A small water wheel takes steering power from a pool cleaner's suction stream. Please design the wheel; 30,000 a year.

It sits on the end of a 2.9 mm stainless shaft that is carried from one side only. Datum is the face of the inner bearing's flange, positive into the chamber. The shaft ends at 13.25 mm, and its last 3.5 mm has a flat 0.5 mm deep. The bearing's boss is 8.5 mm across and stands back from the datum to the wall at −7.75 mm. The opposite wall is at 16.25 mm, with a round opening 45 mm across on the axis. Round the axis, the nearest wall is about 32 mm away.

The stream is 4 m³/h and passes one side of the wheel. Expect about 600 rpm and 3 N·mm. The water carries leaves and grit, and a 15 mm ball must get past the tips. The wheel must hold on the shaft without a screw.

The room for dirt sets the diameter: 32 less 15 leaves 17 mm of radius at most. I take 16 mm, so about 16 mm stays clear.

Acetal is stiff, takes up almost no water and slides on the bearing's flange without grease. At this volume it is injection moulded in one piece.

Eight flat paddles, 1.6 mm thick, stand on a slim hub with no rim or side discs, so leaves find little to lodge behind. The paddles are 18 mm wide. Their outer parts reach back over the bearing's boss, clear of it by 1.5 mm. The water's push then acts about 4 mm from the bearing's face, instead of out at the shaft's end.

The hub is 7.2 mm across and stops 0.2 mm short of the flange. Its bore is 2.85 mm, a 0.05 mm press on the shaft, and matches the flat over the last 3.5 mm, so the torque doesn't rest on friction alone.

The part in CadQuery (millimetres):

```python
"""Turbine rotor. An open paddle wheel, pressed on its shaft; the paddles reach over the inner bush, so that the water pushes them close to it.

z = 0 is the middle of the paddles' width. The brief's datum, the face of the inner bush's flange, lies at z = 4.25, and its positive way, into the chamber, is -z here.
"""

import math
import cadquery as cq

LEAST_DRAFT = 0.6
ROTOR_R, ROTOR_W, ROTOR_HUB_R, PADDLES, PADDLE_T = 16, 9, 3.6, 8, 1.6
END_PLAY = 0.2
PRESS = 0.05
SHAFT_D = 2.9  # runs free in the 3 mm bushes, whose bores close as they are pressed in
SHAFT_L = 30
FLAT_L = 3.5
FLAT_DEPTH = 0.5
BUSH_FLANGE_T = 0.75
BUSH_BOSS_D = 8.5
DRIVE_Z = SHAFT_L - ROTOR_W - FLAT_L  # where a pinion begins on the shaft's other end, outside the chamber
BUSH_Z = (5, DRIVE_Z - END_PLAY - BUSH_FLANGE_T)  # the ends of the bushes' boss


def tan(angle):
    return math.tan(math.radians(angle))


def lean(height, angle=LEAST_DRAFT):
    """How far a drafted wall leans over its height."""
    return abs(height) * tan(angle)


def turned(points):
    """The solid of revolution about z of a (radius, z) outline."""
    return cq.Workplane("XZ").polyline(points).close().revolve(360, (0, 0, 0), (0, 1, 0))


def post(d, z0, z1, angle=LEAST_DRAFT):
    """A round post, d across at z0, that widens toward z1."""
    return turned([(0, z0), (d / 2, z0), (d / 2 + lean(z1 - z0, angle), z1), (0, z1)])


def shaft_section(d):
    """A round, d across, with the shaft's flat."""
    return cq.Sketch().circle(d / 2).push([(d - FLAT_DEPTH, 0)]).rect(d, d, mode="s").reset()


hub, bore = BUSH_Z[0] - BUSH_FLANGE_T - END_PLAY, SHAFT_D - PRESS
reach = ROTOR_R - BUSH_BOSS_D / 2 - 1.5
paddle = (
    cq.Workplane("XY", origin=(0, 0, hub))
    .center(ROTOR_R / 2, 0)
    .rect(ROTOR_R, PADDLE_T)
    .extrude(-ROTOR_W - hub, taper=LEAST_DRAFT)
    .union(
        cq.Workplane("XY", origin=(0, 0, hub))
        .center(ROTOR_R - reach / 2, 0)
        .rect(reach, PADDLE_T)
        .extrude(ROTOR_W - hub, taper=LEAST_DRAFT)
    )
)

rotor = post(2 * ROTOR_HUB_R, -ROTOR_W, hub)
for i in range(PADDLES):
    rotor = rotor.union(paddle.rotate((0, 0, 0), (0, 0, 1), i * 360 / PADDLES))
rotor = rotor.cut(cq.Workplane("XY").placeSketch(shaft_section(bore)).extrude(-ROTOR_W))
rotor = rotor.cut(
    turned([(0, FLAT_L - ROTOR_W), (bore / 2, FLAT_L - ROTOR_W), (bore / 2, hub - 0.3), (bore / 2 + 0.3, hub), (0, hub)])
)

result = rotor
```
